- Holds a 1.5 kg add-on weight at the top of its travel until the user wants it.
- Fixed to the straight front edge of a 12 mm thick steel crossbar. Datum: the bar's lower front edge.
- The weight carries a sprung pin, 10 mm across, pointing back at the bar. It has a 10 mm stroke and a spring of up to 25 N. Fully out, its tip is 4 mm in front of the bar's edge; the face that carries it is 14 mm in front.
- The weight is lifted straight up and must latch by itself, with the pin's axis 53 mm above the datum.
- Parked, the weight must still be free to rise 2 mm, where it meets the bar; the pin must not take that blow.
- 300 a year.

To latch without a second hand, the plate pushes the pin back and then lets it drop into a hole. I use 30 × 12 mm flat steel, S235, 73 mm high. The 12 mm thickness leaves 2 mm to the weight's face and gives the pin 8 mm of engagement.

The lower end is a ramp at 30° to the direction of lift, 20.8 mm high. Riding up it against 25 N of spring, with a friction coefficient of about 0.2 (11°), takes about 25 × tan(30° + 11°) = 22 N. With the weight's own 15 N the hand lifts about 37 N, which one hand can still do.

The hole is 13 mm across and centred at 54.5 mm. The 10 mm pin rests on its lower edge exactly at 53 mm, with 3 mm free above. The weight therefore meets the bar after 2 mm, before the pin touches anything.

It is sawn from bar, the ramp is milled and the hole drilled. Then it is welded to the crossbar and coated with it.

The model, in CadQuery:

```python
"""Park plate."""

from math import radians, tan
import cadquery as cq

ROD_BAR_Z = 1306
PIN_D = 10
PARK_AT = (-16, 1359)
PARK_PLATE = (30, 12)
PARK_RAMP = 30
PARK_HOLE = 13

PARK_PLATE_H, PARK_RAMP_H = PARK_AT[1] + 20 - ROD_BAR_Z, PARK_PLATE[1] / tan(radians(PARK_RAMP))
PARK_PLATE_HOLE_Z = PARK_AT[1] - ROD_BAR_Z + (PARK_HOLE - PIN_D) / 2

wide, t = PARK_PLATE
plate = (
    cq.Workplane("YZ")
    .polyline([(0, 0), (0, PARK_PLATE_H), (-t, PARK_PLATE_H), (-t, PARK_RAMP_H)])
    .close()
    .extrude(wide / 2, both=True)
)
hole = cq.Workplane("XZ", origin=(0, 0, PARK_PLATE_HOLE_Z)).circle(PARK_HOLE / 2).extrude(t)

result = plate.cut(hole)
```
